Each rear wheel of a small toy aircraft hangs on one of these, so 120,000 are needed a year. Taking the floor under the axle as datum (x along the aircraft), the leg goes up into a plastic socket whose mouth is at z = 21 and whose roof is at z = 25, with 6.3 x 8.7 mm of room (x by y) at the roof. A 1.7 mm tapping screw comes down through the roof's centre and reaches z = 20.8; its last 1.4 mm is a tapered point. The wheel is 12 mm across with a hub 4.2 mm wide, on a steel pin of 1.5 x 8 mm with a knurl at one end. A hard landing puts 20 N up through the wheel. The wheel must turn freely, and the same piece must fit left and right.

One symmetrical fork serves both sides. It is ABS, moulded top-up with at least 0.5° of draft; a single slide carries the pin that forms the axle seats.

The top is 6 x 8.4 mm, which leaves about 0.15 mm a side in the socket. The socket's walls stop it from turning, so one screw is enough. The screw goes into a 3.8 mm boss between the prongs, with a 1.4 mm pilot 6 mm deep. It goes in 4.2 mm, of which 1.4 mm is its point, so full thread holds over 2.8 mm. A web 1.3 mm thick ties boss and prongs together and ends 1.2 mm above the wheel.

The prongs are 1.8 mm thick at the top and about 1.4 mm at the axle, with nearly 0.5 mm beside the hub. The seats are 1.48 mm, so the pin presses in. With 20 N on two prongs the pressure in a seat is 10 / (1.4 × 1.5) = 5 MPa.

CAD program (CadQuery, mm):

```python
"""Main leg."""

import math
import cadquery as cq

PILOT_D = 1.4
PILOT_DEEP = 6
BOSS_D = 3.8
WALL, DRAFT = 1, 1
FRAME_TOP = 26
WHEEL_D = 12
AXLE_L = 8
AXLE_SEAT = 1.48
FORK_GAP, FORK_R, FORK_TOP = 4.8, 2.4, 13.2
MAIN_LEG_TOP = (6, 8.4)


def tan(degrees):
    return math.tan(math.radians(degrees))


def block(plane, width, half, start, end, taper):
    """A body with two drafted sides that has its width at the height start, drawn out to both sides of the plane."""
    a = width / 2
    b = a - abs(end - start) * tan(taper)
    return (
        cq.Workplane(plane)
        .polyline([(-a, start), (a, start), (b, end), (-b, end)])
        .close()
        .extrude(half, both=True)
    )


def pin(d, start, end, taper):
    """A drafted round that has its diameter at the height start."""
    r = d / 2
    return (
        cq.Workplane("XZ")
        .polyline([(0, start), (r, start), (r - abs(end - start) * tan(taper), end), (0, end)])
        .close()
        .revolve(360, (0, 0, 0), (0, 1, 0))
    )


def fork_side(corners):
    """A fork seen from the side: from these corners down to the round end at the axle."""
    x = FORK_R * math.cos(math.radians(10))
    z = WHEEL_D / 2 - FORK_R * math.sin(math.radians(10))
    outline = (
        cq.Workplane("XZ")
        .moveTo(-x, z)
        .threePointArc((0, WHEEL_D / 2 - FORK_R), (x, z))
    )
    for corner in corners:
        outline = outline.lineTo(*corner)
    return outline.close()


def axle_hole(half=AXLE_L):
    """The press seat of a knurled 1.5 mm axle pin."""
    return cq.Workplane("XZ").center(0, WHEEL_D / 2).circle(AXLE_SEAT / 2).extrude(half, both=True)


top = FRAME_TOP - WALL
web = block("XZ", 1.3, 5, top, FORK_TOP, DRAFT / 2).union(pin(BOSS_D, top, top - PILOT_DEEP - WALL, DRAFT))
fork_slot = block("YZ", FORK_GAP, 20, top, 0, -DRAFT / 2).cut(web)

leg = (
    fork_side([(MAIN_LEG_TOP[0] / 2, top), (-MAIN_LEG_TOP[0] / 2, top)])
    .extrude(MAIN_LEG_TOP[1], both=True)
    .intersect(block("YZ", MAIN_LEG_TOP[1], 10, top, 0, DRAFT * 0.6))
    .cut(fork_slot)
    .cut(pin(PILOT_D, top, top - PILOT_DEEP, DRAFT * 0.6))
    .cut(axle_hole())
)

result = leg
```
